Please design the coil former of an AC ammeter; it also holds the rear bearing. Distances run rearward from the frame's back face, on the spindle's axis.

The frame is 1.5 mm thick there, with a 14.3 mm hole, and takes two 2.2 mm screws 16.5 mm either side of the axis. For calibration the part must turn 5 degrees each way under them. The winding is 40 turns of 1.4 mm wire, up to 1.47 over its enamel, with 0.18 mm of tape; both ends leave rearward, in 2 mm glass-fibre sleeving.

Inside, a moving iron sweeps a radius of 5.2 back to 18.1. A fixed iron, 11.9 mm outside, 0.3 thick and 75 degrees long, stands round it, its rear edge at 19.6. The bearing screw, M2 × 4.5, ends at 23.5. A split steel sleeve of 26.8 bore, 0.38 thick and 18.7 long, must snap on outside. The case's floor is at 24.5. Its two near walls stand at 45 degrees to the line of the screws, 15.9 from the axis just behind the frame and 15.4 at the rear. The coil gives off 1 W; ambient 55 °C. 50,000 a year.

A warm winding and a bearing seat that must keep its place point to glass-filled, flame-retardant PBT.

The tube has a 12 mm bore at its floor and is 14.2 mm outside. Four layers of ten turns, with the crossovers, need 11.5 × 1.47 = 16.9 mm of width; I give 17.2. Four layers of the thickest wire reach 14.2 + 8 × 1.47 = 26.0 mm, and the tape takes that to 26.3, inside flanges of 26.8 mm. A 2.3 mm slot in the rear flange lets both ends out.

A spigot centres the part in the frame. Two ears have curved slots, 2.4 mm wide, for the 5 degrees of trim. In the bore, two keys hold the fixed iron's ends like an arch, and glue keeps it from sliding forward. A lip 0.4 mm proud on the rear flange retains the sleeve.

The rear boss gives the M2 thread 3.9 mm and stops 1 mm short of the case. Two mould splits form the winding space; the thread is tapped afterwards.

CAD program (FreeCAD, mm):

```python
"""Bobbin. z = 0 is the frame's back face and z points forward, so the brief's rearward distances are negative here."""

import math

import FreeCAD as App
import Part
from FreeCAD import Vector

BEARING_D = 2
WALL = 1.5
THIN = 1.2
DRAFT = 0.5
ROOT = 0.3
POST_X = 16.5
BOSS_D = 5
CLEAR = 2.4
BORE, TUBE_D, FLANGE_D, FRONT_FLANGE, REAR_FLANGE, WINDING, FLANGE_DRAFT = 12, 14.2, 26.8, 2.4, 2, 17.2, 0.1
SLEEVE_D = 2  # the sleeving on the coil's ends
FIXED_ARC = 75
SHIELD_SEAT = 0.9
SHIELD_LIP = 0.4
FLOOR = FRONT_FLANGE + WINDING
REAR_THREAD = 3.9

O, Z = Vector(0, 0, 0), Vector(0, 0, 1)


def turned(*half_section):
    """A solid of revolution about z, from (radius, z) corners."""
    points = [Vector(r, 0, z) for r, z in half_section]
    return Part.Face(Part.makePolygon(points + points[:1])).revolve(O, Z, 360)


def arc(*points):
    """An arc through three (x, y) points."""
    return Part.Arc(*[Vector(x, y, 0) for x, y in points]).toShape()


tube, flange, seat, back, end = TUBE_D / 2, FLANGE_D / 2, -FLOOR - SHIELD_SEAT, -FLOOR - REAR_FLANGE, -FLOOR - REAR_THREAD

# ears: turning the bobbin in their slots trims the full-scale torque by 12% each way
c, s = math.cos(math.radians(5)), math.sin(math.radians(5))
inner, outer = POST_X - CLEAR / 2, POST_X + CLEAR / 2
tip = (POST_X * c - CLEAR / 2 * s, POST_X * s + CLEAR / 2 * c)
outline = Part.Wire([
    arc((inner * c, -inner * s), (inner, 0), (inner * c, inner * s)),
    arc((inner * c, inner * s), tip, (outer * c, outer * s)),
    arc((outer * c, outer * s), (outer, 0), (outer * c, -outer * s)),
    arc((outer * c, -outer * s), (tip[0], -tip[1]), (inner * c, -inner * s)),
])
slot = Part.Face(outline).extrude(Vector(0, 0, -WALL))
ears = Part.makeBox(2 * POST_X + 4.8, 8.8, WALL, Vector(-POST_X - 2.4, -4.4, -WALL))
ears = ears.makeFillet(4, [e for e in ears.Edges if abs(e.tangentAt(e.FirstParameter).z) > 0.99])
ears = ears.cut(slot).cut(slot.rotated(O, Z, 180))

bobbin = ears.fuse(
    turned((0, WALL), (tube - 0.3, WALL), (tube, WALL - 0.3), (tube, 0), (flange, 0), (flange, FLANGE_DRAFT - FRONT_FLANGE),
           (tube, -FRONT_FLANGE), (tube, -FLOOR), (flange, -FLOOR - FLANGE_DRAFT), (flange, seat),
           (flange + SHIELD_LIP, seat), (flange + SHIELD_LIP, seat - 0.2), (flange - 0.3, back),  # the split steel sleeve, or shield, snaps over this lip
           (BOSS_D / 2, back), (BOSS_D / 2, end), (0, end))
).removeSplitter()
roots = [
    e for e in bobbin.Edges
    if isinstance(e.Curve, Part.Circle) and abs(e.Curve.Radius - tube) < 1e-4 and e.Curve.Center.z < -WALL
]
bobbin = bobbin.makeFillet(ROOT, roots)
bobbin = bobbin.cut(turned((0, WALL), (BORE / 2 + 0.18, WALL), (BORE / 2, -FLOOR), (0, -FLOOR)))
bobbin = bobbin.cut(Part.makeCylinder(BEARING_D / 2, -end, Vector(0, 0, end)))  # M2

# two keys hold the fixed iron like an arch
foot = THIN / 2
top = foot - 6 * math.tan(math.radians(DRAFT))
wedge = Part.makeWedge(-foot, 0, -foot, -top, -top, foot, 6, foot, top, top).rotated(O, Vector(1, 0, 0), 90)
key = wedge.translated(Vector(BORE / 2 + 0.2, 0.7, -FLOOR))
fixed_key = wedge.translated(Vector(BORE / 2 + 0.2, -0.7, -FLOOR)).rotated(O, Z, -FIXED_ARC)
bobbin = bobbin.fuse(key).fuse(fixed_key)

# way out for both ends of the coil
bobbin = bobbin.cut(
    Part.makeBox(SLEEVE_D + 0.3, flange, 2 * REAR_FLANGE,
                 Vector(-(SLEEVE_D + 0.3) / 2, tube + 0.05, -FLOOR - REAR_FLANGE))
)

result = bobbin.removeSplitter()
Part.show(result)
```
